In a dental mill, a fold-down door closes the magazine bay. This panel frames the bay just behind that door.

Datum: x from the machine's left side; s up the door from its middle; depth inward from the door's outer face.

- Side walls at x = 565.9 and 948.1; height from s = -166 to 168.
- The shut door's inner face is at depth 36.
- Blank holders pass out below. They reach x = 623 to 793, and their tops s = 10.
- Door arms swing through below s = -15, at x = 596.7 to 609.4 and 803.7 to 816.4.
- A gripper passes behind: between x = 623 and 869, from s = 60 to 145, nothing may lie deeper than 45. Above that only raised holders pass, between x = 623 and 779, and the limit there is 53.
- At s = 157 it carries a magnetic catch (x = 732, M12 shank 11 mm long, head 16 x 4 mm, 40 N) and a door pusher (x = 866, M8 nose 6 mm long, barrel 16 x 38 mm behind it, 55 N).
- Drips of coolant; 300 a year.

The panel wants thick edges for fixing and a thin middle for the gripper. I rout it from 20 mm ABS plate, from depth 38 to 58. It's light, doesn't rust, and needs no mould.

M4 screws go into its edges: two on the left at s = 40 and 100, two on the right at s = ±130. In the back, a 14 mm relief from x = 590 to 884 brings the surface forward to depth 44, which clears the gripper by 1 mm. The relief is cut first.

The 6 mm left there suits both fittings. The pusher's nose screws straight into an M8 thread. The catch's head sinks 4 mm into the front and is clamped through the remaining 2 mm. Its shank ends at depth 53, which the raised holders just allow; the pusher's barrel lies beside them and above the gripper.

The opening's top edge is at s = 15, about 5 mm over the holders, with sloped, rounded shoulders. The left arm has an open corner, the right one a 16 mm slot. Alone, that slot would leave a strip only 7 mm wide beside the opening. It would hang free for about 120 mm, 0.6 mm from the arm, and less than 2 N at its foot would bend it into the arm's way. So the strip is cut away below s = -45, and opening and slot are one there. The stub above is 34 mm long and widens from 7 mm at its foot to 31 mm. At 3.5 times shorter, it's some 40 times as stiff (3.5³ = 43), even before its widening counts.

CAD program (CadQuery, mm):

```python
"""Bay liner."""

import cadquery as cq

PITCH = {3: 0.5, 4: 0.7, 5: 0.8, 6: 1, 8: 1.25, 10: 1.5}

WIDTH = 960
FRAME_T = 1.9
FRAME_X = 10
FRAME_IN = FRAME_X + FRAME_T
BULKHEAD_X = 564
DOOR_RIB_T = 6.35
FIN_S = (-160, -15)
ARM_T = 6.35
ARM_X = {"chamber": (100, 574), "magazine": (603, 810)}  # left faces of the hinge arms
LINER_DEPTH = (38, 58)
LINER_S = (-166, 168)
LINER_RELIEF, RELIEF_DEPTH = ((590, 884), (36, LINER_S[1] + 12)), 14  # in its back, for the gripper over the first holder
OPENING = [(616, -38), (662, 15, 25), (738, 15, 25), (796, -30, 35), (796, LINER_S[0])]  # of the bay, from the left over its top
FASCIA_DEPTH = 42
SCREW_D, SCREW_LENGTH = 4, 16  # ISO7380 M4x16
LINER_LEFT_SCREWS = (BULKHEAD_X - FRAME_T, [(sum(LINER_DEPTH) / 2 + 4, s) for s in (40, 100)], 1)
LINER_RIGHT_SCREWS = (WIDTH - FRAME_X, [(sum(LINER_DEPTH) / 2, s) for s in (-130, 130)], -1)
CATCH_X = 732
CATCH_S = 157
OPENER_X = 866
OPENER_NOSE = 6


def outline(*points):
    """A plate of the liner's depth through (x, z) or (x, z, corner radius)."""
    plate = (
        cq.Workplane("XZ", origin=(0, LINER_DEPTH[0], 0))
        .polyline([p[:2] for p in points])
        .close()
        .extrude(LINER_DEPTH[0] - LINER_DEPTH[1])
    )
    for x, z, radius in (p for p in points if len(p) == 3):
        corner = cq.selectors.NearestToPointSelector((x, sum(LINER_DEPTH) / 2, z))
        plate = plate.edges("|Y").edges(corner).fillet(radius)
    return plate


def panel(u, v, y, depth):
    """A block between two x and two z, from y towards +y."""
    return (
        cq.Workplane("XZ", origin=(0, y, 0))
        .center(sum(u) / 2, sum(v) / 2)
        .rect(u[1] - u[0], v[1] - v[0])
        .extrude(-depth)
    )


def rods(plane, origin, d, points, length):
    return cq.Workplane(plane, origin=origin).pushPoints(points).circle(d / 2).extrude(length)


(low, high), left, right = LINER_S, BULKHEAD_X + FRAME_T, WIDTH - FRAME_IN
slot = ARM_X["magazine"][1]
front, back = LINER_DEPTH
thickness = back - front

liner = outline(
    (left, high),
    (left, FIN_S[1] + 4),
    (OPENING[0][0] - 5, FIN_S[1] + 4, 4),
    (OPENING[0][0] - 5, OPENING[0][1] - 5),
    *OPENING[1:],
    (right, low),
    (right, high),
)
liner = liner.cut(
    panel((slot - DOOR_RIB_T - 0.6, slot + ARM_T + 3), (low - 10, FIN_S[1] + 4), front, thickness)
    .edges("|Y")
    .fillet(3.5)
)
liner = liner.cut(panel((OPENING[-1][0] - 5, slot), (low - 10, -45), front, thickness))  # joins opening and slot: a strip between them would bend into the arm's way
liner = liner.cut(panel(*LINER_RELIEF, back - RELIEF_DEPTH, RELIEF_DEPTH).edges("|Y").fillet(10))

liner = liner.cut(rods("XZ", (0, front, 0), 12.2, [(CATCH_X, CATCH_S)], -20))
liner = liner.cut(rods("XZ", (0, front, 0), 16.5, [(CATCH_X, CATCH_S)], front - FASCIA_DEPTH))
liner = liner.cut(rods("XZ", (0, back - RELIEF_DEPTH, 0), 8, [(OPENER_X, CATCH_S)], OPENER_NOSE))  # M8, for the opener's nose

# Tapped holes: blind, with the tap drill's run-out
pitch = PITCH[SCREW_D]
for x, seats, way in (LINER_LEFT_SCREWS, LINER_RIGHT_SCREWS):
    liner = liner.cut(rods("YZ", (x, 0, 0), SCREW_D, seats, way * (SCREW_LENGTH + 2 * pitch)))
    liner = liner.cut(rods("YZ", (x, 0, 0), round(SCREW_D - pitch + 0.01, 1), seats, way * (SCREW_LENGTH + 4 * pitch)))

result = liner
```
